- Holds an emergency stop button at a worker's waist, head up, and keeps crates and sleeves from pressing it.
- Datum: the face on which the button is mounted, and the button's axis.
- Button: 16 mm thread, 9.5 mm long, with a 20 mm nut. Its head is 30 mm across and its top stands 27 mm above the datum. A twist of the fingers releases it.
- Contacts below: 20 x 20 mm in section, with corners rounded to 2 mm. They start 9.5 mm below the datum, end 34 mm below it with their tabs, and are fitted from the side.
- Carrier: a panel of stiffened cloth, 3 mm thick, parallel to the axis, with a cover on its far side. Two 8 mm studs of the cover, 40 mm apart, pass through the cloth and meet the housing.
- A 3 mm lead leaves downward along the cloth.
- A hand may strike the button with 100 N.
- 200 a year.

A guard, a box, bosses and a lead notch in one piece would need a mould with slides, which 200 a year do not repay. Printed in nylon powder, PA12 is tough enough for knocks and needs no draft.

The guard is a 39 mm ring with a 35 mm bore. It rises 27 mm, level with the head, so a flat crate cannot press the button but a palm can. Two gaps, 20 mm wide, start 10 mm above the mounting face and let finger and thumb twist the head free.

The box below is 32 mm wide and 50 mm long, with 2 mm walls. It is open toward the cloth, so nut and contacts go in from there, and the cloth then closes it. The axis stands 20 mm off the cloth, which keeps the nut 1 mm clear of the upper boss; the contacts lie between the two bosses.

Two bosses, 40 mm apart, take 2.9 mm tapping screws through cover and cloth. A blow of 100 N pulls the upper one with about 100 x 20/45 = 44 N. The notch pinches the lead lightly.

The model, in CadQuery:

```python
"""Stop housing. Open toward the cloth. The guard is as high as the stop's head, and its two gaps let fingers turn it free.
The origin lies on the cloth, at the middle of the box's length; y points away from the cloth, z up. The face on which the button is mounted is at z = 25, the button's axis at x = 0, y = 20."""

import cadquery as cq

CLIP = (3, 10, 1.2, 9.5, 14.5)
STOP_THREAD = (16, 9.5)
STOP_RISE = 27
STOP_BOX, STOP_WALL, STOP_PINCH = (32, 20, 50), 2, 0.2  # its housing: width, the button's axis from the cloth, length; cloth and lead are squeezed
STOP_GUARD = (39, 20, 10)  # diameter, and the width and sill of its finger gaps
STOP_SCREWS = 40
STOP_BOSS = (8, 9)
SIDES = (1, -1)  # upper, lower screw

STOP_STUDS = [(0, side * STOP_SCREWS / 2) for side in SIDES]
STOP_OUTLET = (STOP_BOX[0] / 4, CLIP[0] / 2 - STOP_PINCH, -STOP_BOX[2] / 2)


def stop_outline(wall):
    half, axis = STOP_BOX[0] / 2 - wall, STOP_BOX[1]
    return (
        cq.Workplane("XY")
        .moveTo(-half, 0)
        .lineTo(half, 0)
        .lineTo(half, axis)
        .threePointArc((0, axis + half), (-half, axis))
        .close()
    )


(guard, gap, sill), long = STOP_GUARD, STOP_BOX[2]
panel = cq.Workplane("XY", origin=(0, STOP_BOX[1], long / 2))
studs = cq.Workplane("XZ").pushPoints(STOP_STUDS)

housing = stop_outline(0).extrude(long / 2, both=True)
housing = housing.union(
    panel.workplane(offset=-STOP_WALL).circle(guard / 2).extrude(STOP_WALL + STOP_RISE)
)
housing = housing.cut(stop_outline(STOP_WALL).extrude(long / 2 - STOP_WALL, both=True))
housing = housing.cut(panel.circle(guard / 2 - STOP_WALL).extrude(STOP_RISE))
housing = housing.cut(panel.circle((STOP_THREAD[0] + 0.3) / 2).extrude(-STOP_WALL))

finger_gaps = (
    cq.Workplane("XY")
    .box(2 * guard, gap, 2 * STOP_RISE)
    .edges("|X")
    .fillet(gap / 3)
    .translate((0, STOP_BOX[1], long / 2 + sill + STOP_RISE))
)
housing = housing.cut(finger_gaps)

housing = housing.union(studs.rect(STOP_BOSS[0], STOP_BOSS[0]).extrude(-STOP_BOSS[1]))
housing = housing.cut(studs.circle(2.3 / 2).extrude(-STOP_BOSS[1]))

# the lead's notch
notch = cq.Workplane("XY", origin=STOP_OUTLET).box(CLIP[0], CLIP[0] - STOP_PINCH, 3 * STOP_WALL)
housing = housing.cut(notch)

result = housing
```
